This link pulls a robotic finger shut. It joins a sliding fork in the palm to the finger's crank pin. Four thousand are needed a year.

Measured from the fork's pin:
- Fork: 4.2 mm wide inside, floor 3.5 mm below the pin. Its 2.05 mm bores take a hardened 2.02 mm pin that must turn in the fork, not in the link.
- Finger: a like pin 16 mm away, turning in two cheeks that stand 6.8 mm apart at the narrowest.
- Above that pin the finger has a 6 mm wide window, open at its lower edge. With the finger open, the link should form a sill there, about 4 mm beyond the pin.
- Two steel bars inside the finger leave 4 mm between them. Whatever reaches past the pin must pass there when the finger folds.
- Pull: 340 N at rest with a hooked load.
- Indoor dust, greased at assembly.

Both pins must be fast in the link, so each hole is a 2.0 mm press fit with a small lead-in on the side where the pin enters. The pins then turn in the fork and in the finger's cheeks.

I mill the link from 7075-T6. The shank is 4 mm thick, which leaves 0.1 mm at each side in the fork. The eyes have 2.3 mm radius and clear the fork's floor by 1.2 mm. Across the hole at the fork end, 2.6 × 4 mm remains, and 340 N gives 33 MPa. The pin presses on its hole with about 42 MPa.

At the finger end the eye widens to 6.2 mm. It fills the space between the cheeks with at least 0.3 mm at each side and keeps the pin's free length short. A rounded nose runs on from it to 4.1 mm beyond the pin and forms the sill. The nose is only 3 mm wide, so it passes between the steel bars with 0.5 mm at each side.

The part in OpenSCAD (millimetres):

```openscad
// Drive link. Its head fills the space between the finger's cheeks, and its nose is the window's sill.
// The origin is the fork's pin, and +x points up to the finger's pin.

$fn = 96;

PIN_D = 2;
PIN_LEAD_IN = 0.2;
PIN_TIGHT = PIN_D;
LINK_EYE = 2.3;
DRIVE_LINK = 16;
DRIVE_LINK_T = 4;
DRIVE_HEAD_W = 6.2;
// the nose on the drive link's head, narrowed to pass between the finger's two steel bars
SILL_AT = 2.8;
SILL_R = 1.3;
SILL_W = 3;

eps = 0.01;

// The outline drawn tight round two discs on the x axis.
module belt(x1, r1, x2, r2) {
    hull() {
        translate([x1, 0]) circle(r1);
        translate([x2, 0]) circle(r2);
    }
}

// A pin's hole through a thickness t centred on z = 0, with a 45 degree lead-in at the top.
module pin_hole(t) {
    cylinder(h = t + 2 * eps, d = PIN_TIGHT, center = true);
    translate([0, 0, t / 2 - PIN_LEAD_IN])
        cylinder(h = PIN_LEAD_IN + eps, r1 = PIN_TIGHT / 2, r2 = PIN_D / 2 + PIN_LEAD_IN + eps);
}

module link() {
    difference() {
        union() {
            linear_extrude(DRIVE_LINK_T, center = true)
                belt(0, LINK_EYE, DRIVE_LINK, LINK_EYE);
            linear_extrude(SILL_W, center = true)
                belt(DRIVE_LINK, LINK_EYE, DRIVE_LINK + SILL_AT, SILL_R);
            translate([DRIVE_LINK, 0, 0])
                cylinder(h = DRIVE_HEAD_W, r = LINK_EYE, center = true);
        }
        pin_hole(DRIVE_LINK_T);
        translate([DRIVE_LINK, 0, 0]) pin_hole(DRIVE_HEAD_W);
    }
}

link();
```
